Behind the nut of a drill chuck, 28 balls of 2.5 mm on a 33.6 mm circle press back and toward the axis, at 20° to it, with 150 N each. This part gives them a track and passes the 4 kN on to a softer steel flange, 35 mm across and flat, with a seat in front of it 30.2 mm across and 1.4 mm long. From the flange's face, the ball centres are at 2.56 mm and the back of the plastic ball cage is at 1.86 mm; a sleeve turning round it leaves a bore of 38.7 mm. It runs in grease, and the yearly need is 100,000.

Small balls at 150 N need a hard track, while the flange under them is soft. So I make a flat ring of O1 tool steel, blanked and pierced from strip, hardened, then ground on its back and along the race.

Under the balls it is 1.3 mm thick. The balls lean inward, so the race has a shoulder on the inside only, 0.4 mm high, and is open to the outside for the wheel. The track's radius is 1.4 mm against the ball's 1.25 mm. The shoulder's top is 1.7 mm from the flange, which clears the cage by 0.16 mm.

The ring is an even 3 mm wide, from 30.4 to 36.4 mm, which suits blanking. The bore stays as pierced and slips over the seat with 0.2 mm of play. It needs no fastening, as the balls hold it against the flange.

The model, in OpenSCAD:

```openscad
// Thrust ring. Lies with the flat of its race on z = 0.

$fn = 192;

BALL_D = 2.5;
BALL_CIRCLE = 33.6;
TRACK_R = 1.4;
TRACK_DEPTH = 0.4;
CONTACT_ANGLE = 20;
RING_BORE = 30.4;
RING_D = 36.4;
RING_T = 1.3;
TRACK_SHIFT = (TRACK_R - BALL_D / 2) * sin(CONTACT_ANGLE);  // of the track's centre off the ball circle
TRACK_STEPS = 16;

// Point [r, z] of the ball track, so far up its arc from the flat of the race.
function track(share) =
    let (angle = share * acos(1 - TRACK_DEPTH / TRACK_R))
    [BALL_CIRCLE / 2 + TRACK_SHIFT - TRACK_R * sin(angle), TRACK_R * (1 - cos(angle))];

bore = RING_BORE / 2;
rim = RING_D / 2;

rotate_extrude()
    polygon([
        for (i = [0 : TRACK_STEPS]) track(i / TRACK_STEPS),
        [bore, TRACK_DEPTH],
        [bore, -RING_T],
        [rim, -RING_T],
        [rim, 0]
    ]);
```
